This is the body side of a toy robot's arm, together with its pivot. A child turns the arm about 125° each way, and it must stay there.

Datum: the pivot point; x runs down the arm, z outwards along the pivot. The body has a 7.2 hole from z −2.4 to 0.5, opened at 45° to 7.6 at its outer edge, in two halves that close round the pivot. Behind it goes an O-ring, 7 bore and 1 cord, to be squeezed by about a fifth. The arm's outer shell meets this part at z 3.9 at the pivot, 5.7 at x 16 and 4.8 at x 26.5, with half-widths of 7.8, 8.6 and 5.1, and ends round at x 30.7. It has two 1.56 pins, at x 6 and 25, ending at z 2.9 and 1.8. The body's skin lies at about z 0.1 at x 8, −1.6 at x 16 and −5.7 at x 24.

A pull of 70 N at the tip is the worst load. 400,000 a year.

Pivot and shell are one ABS moulding, since a separate peg would need a joint at the most loaded place. The peg is 7.0 across, with an 8.6 flange that the body traps. Flange and seat leave 0.78 for the O-ring, which squeezes it by 22 % and gives the friction. Two slides form the groove between flange and arm.

At the tip, 70 N makes 70 × 30.7 = 2,150 N mm. On a 7 mm peg with a 3.2 core hole that is 67 MPa, about the bending yield of ABS, so a test has to confirm it. The peg's root is rounded by 0.3, and a 1 mm rib runs from the peg to x 25 to stiffen the shell.

Walls are 1.1. Two sockets of 1.7 take the outer shell's pins, and the seam is glued.

The part in CadQuery (millimetres):

```python
"""Flipper inner."""

import math
import cadquery as cq

UP, DOWN = (0, 0, 1), (0, 0, -1)
WALL = 1.4
DRAFT = 0.6
PLAY = 0.1
LEAD_IN = 0.3
FLIPPER_WALL = 1.1
FLIPPER = [(-5.7, 7.6, 1.7, 4.2, 7.1), (0, 7.8, 1.8, 3.9, 7), (4, 8.1, 1.6, 4, 7.3), (8, 8.4, 1.3, 4.6, 8.1), (12, 8.6, 0.7, 5.3, 8.9), (16, 8.6, -0.4, 5.7, 9.4), (20, 8.1, -1.5, 5.6, 9.5), (24, 6.6, -1.6, 5.1, 8.9), (26.5, 5.1, -0.6, 4.8, 8.1), (30.7, 5.3, -0.8, 4.6, 8.3)]
FLIPPER_ENDS = dict(start=5.5, end=7, count=22)  # depths of the round ends
STUB_D, COLLAR_H = 8.2, 0.5
PEG_D, PEG_CORE, PEG_FLANGE, PEG_ROOT, SEAT_DEPTH = 7, 3.2, 8.6, 0.3, 2.4
SPINE_T, SPINE_TOP = 1, 4  # rib from the peg to the far socket
RING_ROOM = 0.78
DOWELS, DOWEL_D = [(6, 2.6, 4), (25, 1.5, 4.4)], 1.6  # place, floor and mouth of the socket


def slope(degrees=DRAFT):
    return math.tan(math.radians(degrees))


def post(d, length, point, way=UP):
    """A round boss or core pin from a point, d across where it starts; the draft widens it."""
    return cq.Workplane(obj=cq.Solid.makeCone(d / 2, d / 2 + length * slope(), length, cq.Vector(*point), cq.Vector(*way)))


def section(x, y0, y1, z0, z1, mid, draft):
    """The outline across X at x, below mid: y0 to y1 wide at height mid, down to z0. It leans in from mid by the draft."""
    y, half, high = (y0 + y1) / 2, (y1 - y0) / 2, z0 - mid
    lean = min(draft * abs(high), 0.6 * half)
    turns = [k * math.pi / 400 for k in range(401)]
    rise = [math.sin(t) if 0 < k < 400 else 0 for k, t in enumerate(turns)]
    fine = [cq.Vector(x, y + (half - lean * r) * math.cos(t), mid + high * r) for t, r in zip(turns, rise)]
    run = [0]
    for a, b in zip(fine, fine[1:]):
        run.append(run[-1] + (b - a).Length)
    points = [fine[0]]
    for k in range(1, 12):
        s = run[-1] * k / 12
        i = max(j for j, r in enumerate(run) if r <= s)
        points.append(fine[i] + (fine[i + 1] - fine[i]) * ((s - run[i]) / (run[i + 1] - run[i])))
    points.append(fine[-1])
    ways = [cq.Vector(0, -lean, way * high).normalized() * (run[-1] / 12) for way in (1, -1)]
    curve = cq.Edge.makeSpline(points, tangents=ways, parameters=list(range(13)), scale=False)
    return cq.Wire.assembleEdges([curve, cq.Edge.makeLine(fine[-1], fine[0])])


def dome(row, depth):
    """Rows that close an end on an ellipsoid of that depth."""
    x, y0, y1, z0, z1, mid = row
    shares = (0.1, 0.2, 0.3, 0.4, 0.5, 0.6, 0.7, 0.8)
    return [(x + depth * (1 - math.sqrt(1 - f * f)), y0 * f, y1 * f, mid + (z0 - mid) * f, mid + (z1 - mid) * f, mid) for f in shares]


def even(rows, count):
    """Rows at even steps, on curves that pass through the given ones and never overshoot them."""
    steps = [math.hypot(b[0] - a[0], max(abs(v - u) for u, v in zip(a[1:5], b[1:5]))) for a, b in zip(rows, rows[1:])]
    rates = [[(v - u) / h for u, v in zip(a, b)] for a, b, h in zip(rows, rows[1:], steps)]
    slopes = [rates[0], *([2 * p * q / (p + q) if p * q > 0 else 0 for p, q in zip(a, b)] for a, b in zip(rates, rates[1:])), rates[-1]]
    out = []
    for i in range(count):
        s, k = i * sum(steps) / (count - 1), 0
        while k < len(steps) - 1 and s > steps[k]:
            s, k = s - steps[k], k + 1
        t, h = s / steps[k], steps[k]
        out.append([(1 + 2 * t) * (1 - t) ** 2 * a + t * (1 - t) ** 2 * h * p + t * t * (3 - 2 * t) * b + t * t * (t - 1) * h * q for a, b, p, q in zip(rows[k], rows[k + 1], slopes[k], slopes[k + 1])])
    return out


def laid(rows, wall, start, end, count):
    """The rows of a skin, or of the room one wall inside it."""
    if wall:
        near = [(rows[max(k - 1, 0)], rows[min(k + 1, len(rows) - 1)]) for k in range(len(rows))]
        rows = [(r[0], *(r[i] + wall * math.hypot(1, (b[i] - a[i]) / (b[0] - a[0])) * (1 if i % 2 else -1) for i in range(1, 5)), r[5]) for r, (a, b) in zip(rows, near)]
    for way, depth in ((1, start), (-1, end)):
        first, *rest = rows[::way]
        first = (first[0] + way * wall, *first[1:])
        rows = (dome(first, way * max(depth - wall, 1)) + rest)[::way]
    return even(rows, count)


FLIPPER_ROWS = [(x, -w, w, inner, outer, seam) for x, w, inner, seam, outer in FLIPPER]


def paddle(wall=0):
    """The half below the seam, a smooth solid along X through rows (x, y0, y1, z0, z1, mid); a room reaches a little past the seam."""
    rows = [(*r[:5], r[5] + 0.3 * bool(wall)) for r in laid(FLIPPER_ROWS, wall, **FLIPPER_ENDS)]
    return cq.Workplane(obj=cq.Solid.makeLoft([section(*r, slope(1.5)) for r in rows]))


room = paddle(FLIPPER_WALL)
for x, floor, mouth in DOWELS:
    room = room.cut(post(DOWEL_D + 1.9, 7, (x, 0, mouth), DOWN))
room = room.cut(post(PEG_D - 1, 3, (0, 0, SPINE_TOP), DOWN))
spine_l, grow = DOWELS[1][0], 2 * 7 * slope()
spine = (
    cq.Workplane("XY", origin=(spine_l / 2, 0, SPINE_TOP))
    .rect(spine_l, SPINE_T)
    .workplane(offset=-7)
    .rect(spine_l + grow, SPINE_T + grow)
    .loft(ruled=True)
)
room = room.cut(spine)

seat, stub = -SEAT_DEPTH - RING_ROOM, COLLAR_H
inner = (
    cq.Workplane("XZ")
    .moveTo(0, seat - WALL)
    .lineTo(PEG_FLANGE / 2 - LEAD_IN, seat - WALL)
    .lineTo(PEG_FLANGE / 2, seat - WALL + LEAD_IN)
    .lineTo(PEG_FLANGE / 2, seat)
    .lineTo(PEG_D / 2, seat)
    .lineTo(PEG_D / 2, stub - PEG_ROOT)
    .tangentArcPoint((PEG_ROOT, PEG_ROOT))
    .lineTo(STUB_D / 2, stub)
    .lineTo(STUB_D / 2 + PLAY, 3.4)
    .lineTo(0, 3.4)
    .close()
    .revolve(360, (0, 0), (0, 1))
    .union(paddle())
    .cut(room)
    .cut(post(PEG_CORE, SPINE_TOP - seat, (0, 0, seat)))
)
for x, floor, mouth in DOWELS:
    inner = inner.cut(post(DOWEL_D + PLAY, mouth - floor, (x, 0, floor)))

result = inner
```
